- Sits in the end of a gripper's box beam, closes it, and steadies a round post that hangs from the beam.
- Beam: 40 wide, 80 high, 4 mm wall, with 2 mm radii inside.
- Post: 26 mm tube, upright on the beam's centre line, 28 mm from its end. It enters through the lower wall and is bolted up against the upper one.
- Sideways load on the post: about 570 N, 80 mm below the beam, in any direction.
- Two M5 screws come through the beam's outer side wall, 55 mm from its end and 50 mm apart in height.
- The beam is already welded and painted when this goes in.
- Four per gripper, 1,600 a year.

Held only by its top bolt, the post would rock in the thin lower wall. A block with a long bore turns that into a couple. Pushed 87 mm below the block, the post bears with about 1,320 N at the lower end and 750 N at the upper.

I cut it from 70 × 30 mm flat bar of 6061, 66 mm long, so only the bore and two M5 threads need machining. The beam is 32 × 72 mm inside, which leaves 2 mm across and 6 mm in height for weld distortion and paint.

The screws pull the block against the outer wall. That puts its middle 1 mm off the beam's, so the 26.2 mm bore is 1 mm off the block's own middle. The price is a wall of only 0.9 mm at the back of the bore, against 2.9 mm in front; it needs a test. A 35 mm bar would cure that but wouldn't go in.

The part in OpenSCAD (millimetres):

```openscad
// Post block, drawn about its own middle: x toward the beam's near end, y away from the beam's outer side wall, z up.

$fn = 96;
eps = 0.01;

BEAM_W = 40;
BEAM_WALL = 4;
FRAME_W = 580;
POST_X = 262;
POST_D = 26;

DRILL_POINT = 140;

// the blocks that shut the end beams and steady the posts
PLUG_L = 70;
PLUG_W = 30;
PLUG_H = 66;
PLUG_SCREW_X = 235;
PLUG_X = (FRAME_W - PLUG_L) / 2;
PLUG_Y = (PLUG_W - BEAM_W) / 2 + BEAM_WALL;

SCREW_D = 5;
SCREW_PITCH = 0.8;
SCREW_DEPTH = 14;
SCREW_SPACING = 50;

// A tapped hole down from z = 0, with its tap drill's run-out and point.
module tapped(d, pitch, depth) {
    r = (d - pitch) / 2;
    deep = depth + 3 * pitch;
    rotate_extrude()
        polygon([
            [0, -deep - r / tan(DRILL_POINT / 2)],
            [r, -deep],
            [r, -depth],
            [d / 2, -depth],
            [d / 2, eps],
            [0, eps]
        ]);
}

module post_block() {
    difference() {
        cube([PLUG_L, PLUG_W, PLUG_H], center = true);

        // post bore
        translate([POST_X - PLUG_X, -PLUG_Y, 0])
            cylinder(d = POST_D + 0.2, h = PLUG_H + 2, center = true);

        // screws
        for (z = [-SCREW_SPACING / 2, SCREW_SPACING / 2])
            translate([PLUG_SCREW_X - PLUG_X, -PLUG_W / 2, z])
                rotate([90, 0, 0])
                    tapped(SCREW_D, SCREW_PITCH, SCREW_DEPTH);
    }
}

post_block();
```
